The tank of a spraying drone hangs on two U-shaped tubes. Each of their four upright ends must be joined to a leg socket beside it; this part makes that joint.

- Leg socket: round, 25 mm outside, vertical. Its lower end is the datum, height 0. It has a cross hole for an M4 bolt at height 20.
- Hanger: tube of 18 mm, wall 1.2 mm, upright, its axis 27 mm from the socket's. It comes from below, ends at 27.5 and has its own M4 cross hole at 20, in line with the other.
- Load: tank, liquid and battery, 23.4 kg, at 2.35 g, shared by four: 135 N downward on each hanger.
- Spray runs down everything here.
- 1,600 a year. It has to come apart with hand tools.

Two parallel tubes and one line of cross holes suggest a block with two bores and a single through bolt. One M4 bolt then pins socket, block and hanger together, and undoing it frees the hanger.

At 135 N the bolt presses 135 / (2 x 4 x 1.2) = 14 MPa on the hanger's wall. The load stands 27 mm off the socket, a moment of 3.6 N m. A height of 30 mm gives the socket's bore the length to resist this without leaning on the bolt.

The socket's bore, 25.1 mm, goes through. The hanger's, 18.2 mm, stops 2.5 mm short of the top: this roof sets the tube's height, so that the holes meet, and keeps spray out of it.

The outline follows the bores with walls of about 2.4 mm and 4.5 mm fillets in the waist. Both ends are cut flat for bolt head and nut. Outline and bores are milled from below in 6061-T6; the bolt hole is drilled across.

CAD program (build123d, mm):

```python
"""Hanger holder. The origin lies on the socket's axis at half the block's height, 15 mm above the socket's lower end; x points to the hanger."""

from build123d import *

X = Vector(1, 0, 0)
Z = Vector(0, 0, 1)
CLEAR = {3: 3.4, 4: 4.5, 5: 5.5}
TUBE_PLAY = 0.2                                 # of a drawn metal tube in its seat
SOCKET_D = 25
HANGER_D = 18
HANGER_OFF = 27
HOLDER_H, HOLDER_WALL, HOLDER_SEATS, HOLDER_BOLT = 30, 2.5, (-14.4, 37.8), 5  # flats for a bolt that lies above the middle


def bore(at, way, d, depth):
    """Sinks a hole in the part that is being built."""
    add(Solid.make_cylinder(d / 2, depth, Plane(at, z_dir=way)), mode=Mode.SUBTRACT)


def holder_plan():
    with BuildSketch() as plan:
        Circle(SOCKET_D / 2 + HOLDER_WALL)
        with Locations((HANGER_OFF, 0)):
            Circle(HANGER_D / 2 + HOLDER_WALL)
        with Locations((HANGER_OFF / 2, 0)):
            Rectangle(HANGER_OFF, HANGER_D)
        fillet(plan.vertices().filter_by(lambda v: 0 < v.X < HANGER_OFF), 4.5)
        with Locations((HOLDER_SEATS[0], 0)):
            Rectangle(HOLDER_SEATS[1] - HOLDER_SEATS[0], 2 * SOCKET_D, align=(Align.MIN, Align.CENTER), mode=Mode.INTERSECT)
    return plan.sketch


with BuildPart() as holder:
    extrude(holder_plan(), HOLDER_H / 2, both=True)
    bore((0, 0, -HOLDER_H / 2), Z, SOCKET_D + 0.1, HOLDER_H)
    bore((HANGER_OFF, 0, -HOLDER_H / 2), Z, HANGER_D + TUBE_PLAY, HOLDER_H - HOLDER_WALL)
    bore((HOLDER_SEATS[0], 0, HOLDER_BOLT), X, CLEAR[4], HOLDER_SEATS[1] - HOLDER_SEATS[0])

result = holder.part
```
